Please draw the nut that keeps a free-turning pinion shaft in its housing. It turns with the shaft, in plain view beside the animator's fingers, so it must have no corners that catch.

The shaft's shoulder is the datum. The shank behind it is 4.95 mm in diameter. Beyond it come 1.5 mm of relief and then an M3 thread up to 8 mm. The housing plate's face lies 0.25 mm below the shoulder, with a 7 mm bush hole in it, and the nut must never rub on the plate. A lock's flange begins 7.8 mm from the axis.

The nut carries no working load beyond the shaft's own weight. It is put on by hand with thread locker. 400 a year.

A plain round nut of 12 mm diameter has no corners of its own to catch a finger, and it can be gripped without a spanner. The shaft's thread runs to 8 mm and would stand 2 mm out of a 6 mm nut, where it could scratch a finger. The nut is therefore 8.5 mm long, so that the thread ends level with the floor of the recess, 0.5 mm below the outer face. It stays 1.8 mm clear of the lock's flange.

Its inner face is turned in the same chucking as the M3 thread. It therefore seats square on the shaft's shoulder and does not wobble toward the plate, 0.25 mm away.

The shaft's relief takes 1.5 mm of the length and a shallow recess in the outer face 0.5 mm, so 6.5 mm of thread engages. That is more than two diameters and plenty for a nut that only retains. The recess is 8 mm wide. Outer edges have a 0.5 mm chamfer. Stainless 303 turns cleanly and needs no coating.

The part in build123d (millimetres):

```python
"""Round nut."""

from build123d import *

ROUND_NUT_D, ROUND_NUT_L, ROUND_NUT_RECESS_D, ROUND_NUT_RECESS = 12, 8.5, 8, 0.5  # the shaft's thread ends at the recess's floor
FROM_TOP = (Align.CENTER, Align.CENTER, Align.MAX)


def half_section(*points):
    """A closed outline (radius, z) to revolve about Z."""
    with BuildSketch(Plane.XZ) as section:
        Polygon(*points, align=None)
    return section.sketch


def ring_section(bore, outside, length, edge, bore_edge):
    """A sleeve's half section from z = 0, chamfered outside and inside."""
    r, R = bore / 2, outside / 2
    inner = [(r + bore_edge, length), (r, length - bore_edge), (r, bore_edge), (r + bore_edge, 0)] if bore_edge else [(r, length), (r, 0)]
    outer = [(R - edge, 0), (R, edge), (R, length - edge), (R - edge, length)] if edge else [(R, 0), (R, length)]
    return half_section(*outer, *inner)


with BuildPart() as nut:
    revolve(ring_section(3, ROUND_NUT_D, ROUND_NUT_L, 0.5, 0), Axis.Z)
    with Locations((0, 0, ROUND_NUT_L)):
        Cylinder(ROUND_NUT_RECESS_D / 2, ROUND_NUT_RECESS, align=FROM_TOP, mode=Mode.SUBTRACT)

result = nut.part
```
